The rotor of an upright compressor motor also drives an eccentric pump, which shakes it. One weight under the rotor and one on top cancel this; the top one is wanted here.

Heights are from the rotor's upper end ring, angles from the side to which the eccentric points.

- Out-of-balance: the pump has 2.6 kg mm, 55 mm below the lower weight's middle. The top weight's middle lies about 121 above that one.
- End ring: radius 20 to 33, with M4 threads 8 deep at radius 26.5, at ±45°.
- Gas holes in the rotor reach out to radius 18.5 and must stay open.
- The motor winding begins at radius 35.5.
- An oil slinger of radius 31 turns with the rotor at height 10.
- 2880 rpm, in oily helium, within the motor's stray field.
- One per machine, 300 machines a year.

Taking moments about the lower weight, the top one needs about 1.2 kg mm (2.6 × 55 / 121), on the eccentric's side. A half ring puts all its mass on that side. I give it the end ring's own radii, 20 and 33, which leave the gas holes open and 2.5 mm to the winding.

Brass is dense and doesn't carry the motor's stray flux, as steel would. It also mills quickly from bar. At 7.5 mm thick the weight gives 1.1 kg mm, and the screw heads add a little. It pulls outward with about 100 N (0.0011 kg m × 302²).

The slinger leaves only 10 mm of height. An M4 cap head with its spring washer on the full thickness would reach 12.4 and hit it. Two 8 mm counterbores therefore leave 3 mm under the heads, which then end at 7.9. The 4.5 mm holes let both screws find their threads.

CAD program (build123d, mm):

```python
"""Upper balance weight."""

import math
from build123d import *

PX, NX, PY, NY, UP, DOWN = (Vector(v) for v in ((1, 0, 0), (-1, 0, 0), (0, 1, 0), (0, -1, 0), (0, 0, 1), (0, 0, -1)))
CLEAR = {3: 3.6, 4: 4.5, 6: 7, 8: 9}
ROTOR_D = 67
WEIGHT_R, WEIGHT_SCREW_R, WEIGHT_SCREW_ANGLE, WEIGHT_COUNTERBORE = (20, 33), 26.5, 45, 8
UPPER_WEIGHT = (7.5, 3)


def polar(r, angle, z=0):
    return Vector(r * math.cos(math.radians(angle)), r * math.sin(math.radians(angle)), z)


WEIGHT_HOLES = [polar(WEIGHT_SCREW_R, k * WEIGHT_SCREW_ANGLE) for k in (-1, 1)]


def balance_weight(t, grip):
    with BuildPart() as weight:
        with BuildSketch():
            Circle(WEIGHT_R[1])
            Circle(WEIGHT_R[0], mode=Mode.SUBTRACT)
            Rectangle(ROTOR_D, ROTOR_D, align=(Align.MIN, Align.CENTER), mode=Mode.INTERSECT)
        extrude(amount=t)
        with Locations(*[p + UP * t for p in WEIGHT_HOLES]):
            CounterBoreHole(CLEAR[4] / 2, WEIGHT_COUNTERBORE / 2, t - grip)
    return weight.part


result = balance_weight(*UPPER_WEIGHT)
```
